Nine instruments and pressure taps reach into a vacuum oven through its rear wall. Each needs a port that stands out through the insulation, at a place where it can be screwed in. One design should serve all nine, which makes 540 a year.
- Datum: the wall's inner face. The wall is 12.4 mm of stainless plate, with holes of 19.25 mm.
- Behind it come wool and a sheet bulkhead, whose rear face is 107.5 mm from the datum. The bulkhead's openings are 26 mm wide.
- Instruments have a G1/4 thread up to 12 mm long and a 19 mm hexagon that seals on the port's face. A spanner must reach it behind the bulkhead.
- Probes are up to 6 mm thick. Two ports also hold a 6.35 mm tube, pushed 10 mm in from the vessel's side.
- Full vacuum inside, with the wall at up to 350 °C. As little heat as possible should reach the instruments.

The stub is 125 mm long. Its foot lies flush with the wall's inner face, and its port stands 17.5 mm behind the bulkhead, so a spanner gets onto the hexagon. It is turned from 19.05 mm bar, which slips into the wall's hole and is welded there. Around the G1/4 thread this leaves a wall of 2.9 mm. The thread is 13 mm deep, so a 12 mm stud doesn't bottom before its shoulder seals.

The bore has two sizes. The last 44 mm toward the vessel is 6.5 mm, which guides a 6 mm probe and takes the 6.35 mm tube. From the port inward, 80 mm deep, it is 11.8 mm. That cuts the metal from 252 to 176 mm² over most of the way, so less heat flows out to the instrument. It also shortens the narrow hole, which is drilled from the other end.

304 welds to the wall, grows with it and conducts heat poorly for a metal. Both ends have 0.5 mm chamfers.

The part in FreeCAD (millimetres):

```python
"""Port stub. z = 0 is the port's face; the foot, flush with the wall's inner face, is at z = -125."""

import FreeCAD as App
import Part
from FreeCAD import Vector

G_QUARTER = 13.16
EDGE = 0.5
WALL_Y = 770
STUB_BORE = 6.5
STUB_CORE_L = 80
QUARTER_CORE = 11.8
QUARTER_PORT = 13
STUB_Y = 895
STUB_D = 19.05


def turned(points):
    """Revolves corners (r, z) about the z axis."""
    corners = [Vector(r, 0, z) for r, z in points]
    profile = Part.Face(Part.makePolygon(corners + corners[:1]))
    return profile.revolve(Vector(0, 0, 0), Vector(0, 0, 1), 360)


r, foot = STUB_D / 2, WALL_Y - STUB_Y
stub = turned([(STUB_BORE / 2, foot), (r - EDGE, foot), (r, foot + EDGE), (r, -EDGE), (r - EDGE, 0), (QUARTER_CORE / 2, 0), (QUARTER_CORE / 2, -STUB_CORE_L),
               (STUB_BORE / 2, -STUB_CORE_L - 1)])
stub = stub.cut(Part.makeCylinder(G_QUARTER / 2, QUARTER_PORT, Vector(0, 0, -QUARTER_PORT)))  # G1/4 port

result = stub.removeSplitter()
Part.show(result)
```
